Design the shaft of a 2 kW servo motor. Stations are in mm behind the mounting face.

- Output: 22 h6, ending at −45, for an 8 × 7 × 36 key.
- Oil seal: 24 mm lip at about +1.
- Front bearing: 25 × 52 × 15, from 8.5 to 23.5. It locates the shaft both ways.
- Rotor core: 28 mm bore, 35.5 to 128.5, pressed on from the rear. Its tab is 4.9 wide and reaches in to 12.75 from the axis.
- Balance plates, 4 thick, at both ends of the core: bores 28.5 in front and 27.5 behind.
- Rear bearing: 20 × 47 × 14, from 137 to 151.
- Encoder hub: 1:10 taper, 8 mm at the tip, station 170. An M4 screw draws it on and an M5 jacking screw pushes it off.

It carries 28.65 N m at peak, 490 N sideways at −22.5 and 98 N axially, at up to 3000 rpm. We need 20,000 a year.

The weakest section is at the end of the output keyway. Taken as an 18 mm round, it sees 25 MPa in torsion and 490 × 13.5 / 573 = 11.5 MPa in bending, 45 MPa combined before the notch effect. Plain C45 carries that. The shaft is turned from bar, its keyways are milled, and the bearing and seal seats are ground. Plain C45 is too soft for the seal, though: it has about 200 HB, under 20 HRC, and the lip, which rubs at 3.8 m/s, needs at least 45 HRC or it wears a groove and leaks. So the 24 mm track is induction-hardened to at least that, which C45 takes, after the keyways are milled and before the seats are ground. Grinding then takes out what the heat has warped, and leaves at least 0.3 mm of hard skin under the lip.

One 32 mm collar is the stop for both sides. The front bearing rests against it and is held by a circlip in a 23.9 mm groove. From the rear come the front plate, the core and the rear plate, so their seats step down: 28.56, 28.04 and 27.56 mm. Each part passes the seats behind its own. The core's seat is knurled, to grip a punched bore, and has a 5 mm keyway for the tab.

Bearing journals are 0.01 mm over size. At the tip, a 60° seat in front of the M4 thread takes the jacking screw and spares the thread.

The part in OpenSCAD (millimetres):

```openscad
// Shaft.

$fn = 96;
eps = 0.01;

LEAD_IN = 0.5;
M4 = 4;
M4_PITCH = 0.7;
TAPER_THREAD = 10.5;
SEAL_BORE = 24;  // the lip's track: induction-hardened to at least 45 HRC, then ground
FRONT_BEARING = [25, 52, 15];  // bore, outside diameter, width
FRONT_BEARING_Z = 8.5;
REAR_BEARING = [20, 47, 14];
REAR_BEARING_Z = 137;
BEARING_GRIP = 0.01;
RETAINER_Z = FRONT_BEARING_Z + FRONT_BEARING[2];
WAVE_Z = REAR_BEARING_Z + REAR_BEARING[2];
CIRCLIP_GROOVE_D = 23.9;
CIRCLIP_GROOVE_W = 1.3;
SHAFT_D = 22;
SHAFT_Z = -45;
KEY_W = 8;
KEY_DEPTH = 4;
KEY_L = 36;
CENTRE_D = 2.5;
CENTRE_DEPTH = 4;
CENTRE_MOUTH = 3.2;
TRACK_Z = -1.5;
JOURNAL_Z = 4.8;
COLLAR_D = 32;
CORE_SEAT_D = 28;
SHOULDER_D = 25;
CORE_GRIP = 0.04;  // the core's seat is knurled over this size, for the punched bore
PLATE_GRIP = 0.06;
FRONT_PLATE_BORE = 28.5;  // the front plate passes over the knurl, and the core over the rear plate's seat
REAR_PLATE_BORE = 27.5;
CORE_KEYWAY_W = 5;
CORE_KEYWAY_R = 12.55;
STUB_D = 12;
TAPER_Z = 158.5;
TAPER_END_Z = 170;
TAPER_END_D = 8;
TAPER = 0.1;
JACK_BORE = 4.3;  // a 60 degree seat after DIN 332-D keeps the jacking screw off the M4 thread
JACK_DEPTH = 2.1;
JACK_MOUTH = 5.6;
SHEET_T = 0.5;
SHEETS = 186;
STACK_Z = 35.5;
STACK_L = SHEET_T * SHEETS;
STACK_END_Z = STACK_Z + STACK_L;
PLATE_T = 4;

FRONT_JOURNAL_D = FRONT_BEARING[0] + BEARING_GRIP;
REAR_JOURNAL_D = REAR_BEARING[0] + BEARING_GRIP;
SEAT_D = CORE_SEAT_D + CORE_GRIP;
SEAT_Z = STACK_Z - PLATE_T;
SEAT_END_Z = STACK_END_Z + PLATE_T + 1.5;
FRONT_PLATE_SEAT_D = FRONT_PLATE_BORE + PLATE_GRIP;
REAR_PLATE_SEAT_D = REAR_PLATE_BORE + PLATE_GRIP;

function drill_depth(pitch, depth) = round(10 * (depth + 1.6 * pitch)) / 10;

function taper_d(z) = TAPER_END_D + (TAPER_END_Z - z) * TAPER;

// From the drive end to the collar.
function shaft_front() =
    let (end = SHAFT_D / 2, track = SEAL_BORE / 2, journal = FRONT_JOURNAL_D / 2, collar = COLLAR_D / 2)
    [
        [end - 1, SHAFT_Z],
        [end, SHAFT_Z + 1],
        [end, TRACK_Z],
        [track - 0.4, TRACK_Z],
        [track, TRACK_Z + 1],
        [track, JOURNAL_Z],
        [journal, JOURNAL_Z + 0.6],
        [journal, RETAINER_Z],
        [collar - LEAD_IN, RETAINER_Z],
        [collar, RETAINER_Z + LEAD_IN]
    ];

// From the collar to the encoder's taper.
function shaft_rear() =
    let (stub = STUB_D / 2, journal = REAR_JOURNAL_D / 2, shoulder = SHOULDER_D / 2,
         seat = SEAT_D / 2, collar = COLLAR_D / 2, bearing_end = WAVE_Z + LEAD_IN,
         front = FRONT_PLATE_SEAT_D / 2, rear = REAR_PLATE_SEAT_D / 2)
    [
        [collar, SEAT_Z - 0.3],
        [collar - 0.3, SEAT_Z],
        [front, SEAT_Z],
        [front, STACK_Z - LEAD_IN],
        [seat, STACK_Z],
        [seat, STACK_END_Z - LEAD_IN],
        [rear, STACK_END_Z],
        [rear, SEAT_END_Z - 1],
        [rear - 0.4, SEAT_END_Z],
        [shoulder, SEAT_END_Z],
        [shoulder, REAR_BEARING_Z - LEAD_IN],
        [shoulder - LEAD_IN, REAR_BEARING_Z],
        [journal, REAR_BEARING_Z],
        [journal, WAVE_Z],
        [journal - LEAD_IN, bearing_end],
        [stub, bearing_end],
        [stub, TAPER_Z - LEAD_IN],
        [stub - LEAD_IN, TAPER_Z],
        [taper_d(TAPER_Z) / 2, TAPER_Z],
        [taper_d(TAPER_END_Z - 0.3) / 2, TAPER_END_Z - 0.3],
        [TAPER_END_D / 2 - 0.3, TAPER_END_Z]
    ];

// A blind tapped hole below the origin.
module tapped(size, pitch, depth) {
    translate([0, 0, -depth])
        cylinder(h = depth + eps, d = size);
    drilled = drill_depth(pitch, depth);
    translate([0, 0, -drilled])
        cylinder(h = drilled + eps, d = size - pitch);
}

// A countersunk bore below the origin, with a 60 degree seat.
module jack_seat() {
    seat_h = (JACK_MOUTH - JACK_BORE) / 2 / tan(30);
    translate([0, 0, -JACK_DEPTH])
        cylinder(h = JACK_DEPTH + eps, d = JACK_BORE);
    translate([0, 0, -seat_h])
        cylinder(h = seat_h + eps, d1 = JACK_BORE, d2 = JACK_MOUTH + 2 * eps * tan(30));
}

// A round-ended keyway on the -y side, its floor at y = -floor_r, between end centres z1 and z2.
module keyway(width, floor_r, depth, z1, z2) {
    translate([0, -floor_r, 0])
        rotate([90, 0, 0])
            linear_extrude(depth)
                hull()
                    for (z = [z1, z2])
                        translate([0, z])
                            circle(d = width);
}

module circlip_groove() {
    translate([0, 0, FRONT_BEARING_Z - CIRCLIP_GROOVE_W])
        difference() {
            cylinder(h = CIRCLIP_GROOVE_W, d = COLLAR_D);
            translate([0, 0, -eps])
                cylinder(h = CIRCLIP_GROOVE_W + 2 * eps, d = CIRCLIP_GROOVE_D);
        }
}

cone = SHAFT_Z + (CENTRE_MOUTH - CENTRE_D) / 2 / tan(30);

module shaft() {
    difference() {
        rotate_extrude()
            polygon(concat(
                [
                    [0, SHAFT_Z + CENTRE_DEPTH],
                    [CENTRE_D / 2, SHAFT_Z + CENTRE_DEPTH],
                    [CENTRE_D / 2, cone],
                    [CENTRE_MOUTH / 2, SHAFT_Z]
                ],
                shaft_front(),
                shaft_rear(),
                [[0, TAPER_END_Z]]
            ));

        circlip_groove();

        keyway(KEY_W, SHAFT_D / 2 - KEY_DEPTH, KEY_DEPTH + 1,
               SHAFT_Z - KEY_W, SHAFT_Z + KEY_L - KEY_W / 2);

        // for the tabs of the rotor's sheets
        keyway(CORE_KEYWAY_W, CORE_KEYWAY_R, KEY_DEPTH,
               STACK_Z, SEAT_END_Z + CORE_KEYWAY_W);

        translate([0, 0, TAPER_END_Z]) {
            tapped(M4, M4_PITCH, TAPER_THREAD);
            jack_seat();
        }
    }
}

shaft();
```
